- Wipes the floor behind a robot vacuum's suction mouth and turns dirt up into the roller. 100,000 a year.
- Datum: the roller's axis, 19 mm above the floor. Bristles sweep a radius of 20 mm.
- The mouth is 141 mm wide. It must be closed down to a hard floor, starting 13 mm behind the axis.
- Carrier: an ABS plate from height 10 to 13, whose edge lies 18.2 mm behind the axis. It has a slot 1.6 × 143 mm, 22.9 to 24.5 mm behind, and three 3 mm holes 28 mm behind, 54.5 mm apart. Behind the slot its underside lies 0.3 mm lower.
- Above the plate, 3 mm is free from 22.5 to 32 mm behind, over a width of 116 mm, whose middle lies 2.5 mm from the mouth's middle, towards -x. Two ribs, 20 mm to each side of that middle and reaching 24.8 mm behind, leave only 2 mm under them.
- Sills of 15 mm pass below in both directions and must not tear it off.
- Grit, hair and damp.

A hard edge low enough to wipe the floor would stop the robot at the first sill. So this is a soft lip in TPE, which folds away and springs back. Measured fore and aft, it is 1.2 mm thick at the floor and 1.4 mm near its root.

Its front face leans back by 5.2 mm over 10 mm of height. Dirt slides up this ramp into the roller, and the face stays at least 20.3 mm from the axis, clear of the bristles. At 140.4 mm wide, the lip leaves 0.3 mm at each side, so it can bend without rubbing.

A sill pulls hard on the root, and glue along a thin edge would peel. The lip is therefore moulded through the plate. TPE fills the slot and the three holes and joins above them in a strip 1.2 mm thick and 7.6 mm wide, which cannot pass back through. This strip is 115.2 mm long and stops short of the slot's ends, by 11.4 mm at one and 16.4 mm at the other. There only the bond holds the TPE in the slot, so its grade must be one that bonds to ABS. Below, a root strip covers the plate's edge and blends into the lip.

How long the edge lasts on rough tiles is to be tested.

CAD program (FreeCAD, mm):

```python
"""Scraper. Thin soft lip behind the suction opening, moulded through the guard, its carrier plate. It wipes the floor, and folds back at a sill.
The origin lies on the floor, with z up and y rearward; the roller's axis runs along x at y = -35.5, z = 19."""

from math import sqrt
import FreeCAD as App
import Part
from FreeCAD import Vector

WALL = 3
BELLY = 10  # ground clearance
FLOOR = BELLY + WALL
ROLLER_X = 2.5
ROLLER_Y = -35.5
ROLLER_Z = 19
BRISTLE_D = 40  # when free; a hard floor presses the bristles back by 1
MOUTH = (-68, 73, -52.2, -22.5)  # suction opening, 141 x 29.7
RAIL_W, SCRAPER_REAR = 2.6, -11
STUDS = [(ROLLER_X + 54.5 * k, -7.5) for k in (-1, 0, 1)]
BIN_X = 58


def sideways(corners, start, end):
    """A profile through (y, z) corners, extruded along x from start to end."""
    points = [Vector(start, y, z) for y, z in corners]
    face = Part.Face(Part.makePolygon(points + points[:1]))
    return face.extrude(Vector(end - start, 0, 0))


def box(x0, x1, y0, y1, z0, z1):
    return Part.makeBox(x1 - x0, y1 - y0, z1 - z0, Vector(x0, y0, z0))


THROAT_R = BRISTLE_D / 2 + 0.3  # the roller's room in the guard
SCRAPER_ROOT = ROLLER_Y + sqrt(THROAT_R**2 - (ROLLER_Z - BELLY) ** 2)


def scraper_y(z):
    """The scraper's upper face, up which the roller throws the dirt."""
    return MOUTH[3] + (SCRAPER_ROOT - MOUTH[3]) * z / BELLY


x0, x1, _, y1 = MOUTH
neck = (scraper_y(BELLY - 2) + 1.4, BELLY - 2)
root = [(SCRAPER_ROOT, BELLY), (scraper_y(BELLY - 2), BELLY - 2), neck, (SCRAPER_REAR, BELLY - 1), (SCRAPER_REAR, BELLY)]
lip = [(y1, 0), (y1 + 1.2, 0), neck, (scraper_y(BELLY - 2), BELLY - 2)]

scraper = sideways(root, x0 - RAIL_W, x1 + RAIL_W)
parts = [
    sideways(lip, x0 + 0.3, x1 - 0.3),
    box(x0 - 1, x1 + 1, SCRAPER_REAR - 1.6, SCRAPER_REAR, BELLY, FLOOR),
    box(0.4 - BIN_X, BIN_X - 0.4, SCRAPER_REAR - 1.6, -5, FLOOR, FLOOR + 1.2),
]
for x, y in STUDS:
    parts.append(Part.makeCylinder(3 / 2, FLOOR - BELLY + 0.3, Vector(x, y, BELLY - 0.3)))

result = scraper.multiFuse(parts).removeSplitter()
Part.show(result)
```
